Two identical hand knobs are used on a laboratory stand. One winds the measuring head up and down, the other tightens the clamp on its arm.
- Spindle: steel, with a knurl 5.6 mm in diameter and 12 mm long, starting level with the knob's inner face. The knob is fixed to it for good.
- On the clamp, an 11 mm shoulder meets the inner face around the knurl.
- Torque: 1.2 N m to tighten the clamp, with a bare hand. Either knob may be forced with 2 N m.
- Room: the head's housing can come within 24.3 mm of the spindle's axis.
- Surroundings: wet or gloved fingers, wiping with water and ethanol.
- 3,000 a year, two per stand.

Wet fingers have to give 1.2 N m, so the knob needs width and something to push against. Five lobes on a 46 mm circle bring the force at the rim down to 1,200 / 23 = 52 N, and the housing still clears by 1.3 mm.

At 3,000 a year it is moulded, in nylon with 30% glass, which keeps its grip on a knurl better than plain nylon. The body is a shell 2.5 mm thick, open towards the machine, because a solid lump 18 mm high would sink and cool slowly. Five 1.2 mm ribs tie the central boss to the top.

The boss is 11 mm across, to match the clamp's shoulder. Its hole is moulded undersize with draft, then drilled straight to 5.5 mm so that the knurl bites along its whole length. The knob is pressed on hot and the plastic flows into the knurl. At 2 N m the plastic there is sheared by 2,000 / 2.8 / (π × 5.6 × 12) = 3.4 MPa.

The model, in build123d:

```python
"""Knob."""

from math import cos, radians, sin
from build123d import *

UP = (0, 0, 1)
LOW = (Align.CENTER, Align.CENTER, Align.MIN)
CLAMP_NECK = 11
KNOB_D = 46
KNOB_H = 18
LOBES = 5
LOBE_R = 9
KNOB_BORE = 5.5
KNURL_L = 12
WALL = 2.5


def bore(at, way, d, depth, point=False):
    add(Solid.make_cylinder(d / 2, depth, Plane(at, z_dir=way)), mode=Mode.SUBTRACT)
    if point:
        add(Solid.make_cone(d / 2, 0, 0.3 * d, Plane(Vector(at) + Vector(way) * depth, z_dir=way)), mode=Mode.SUBTRACT)


def knob_body(inset):
    lobe, step = Vector(KNOB_D / 2 - LOBE_R, 0), 180 / LOBES
    hollow = Vector(lobe.X * cos(radians(step)) + (4 * LOBE_R**2 - (lobe.X * sin(radians(step))) ** 2) ** 0.5, 0).rotate(Axis.Z, step)
    touch = lobe + (hollow - lobe).normalized() * (LOBE_R - inset)
    back = Vector(touch.X, -touch.Y)
    with BuildPart() as body:
        with BuildSketch():
            with BuildLine():
                for k in range(LOBES):
                    a, b, c = [p.rotate(Axis.Z, 2 * k * step) for p in (back, touch, back.rotate(Axis.Z, 2 * step))]
                    RadiusArc(a, b, inset - LOBE_R)
                    RadiusArc(b, c, inset + LOBE_R)
            make_face()
        extrude(amount=KNOB_H - inset, taper=3)
        fillet(body.edges().group_by(Axis.Z)[-1], max(2.5 - inset, 0.8))
    return body.part


drilled = True

with BuildPart() as knob:
    add(knob_body(0))
    add(knob_body(WALL), mode=Mode.SUBTRACT)
    Cone(CLAMP_NECK / 2, CLAMP_NECK / 2 + 0.25, KNOB_H - 1, align=LOW)
    with BuildSketch(Plane.XY.offset(2)):
        with PolarLocations(10.5, LOBES):
            Rectangle(12, 1.2)
    extrude(amount=KNOB_H - 4, taper=-0.7)
    Cone(KNOB_BORE / 2 - 0.3, KNOB_BORE / 2 - 0.5, KNOB_H - WALL, align=LOW, mode=Mode.SUBTRACT)
    if drilled:
        bore((0, 0, 0), UP, KNOB_BORE, KNURL_L + 1, point=True)

result = knob.part
```
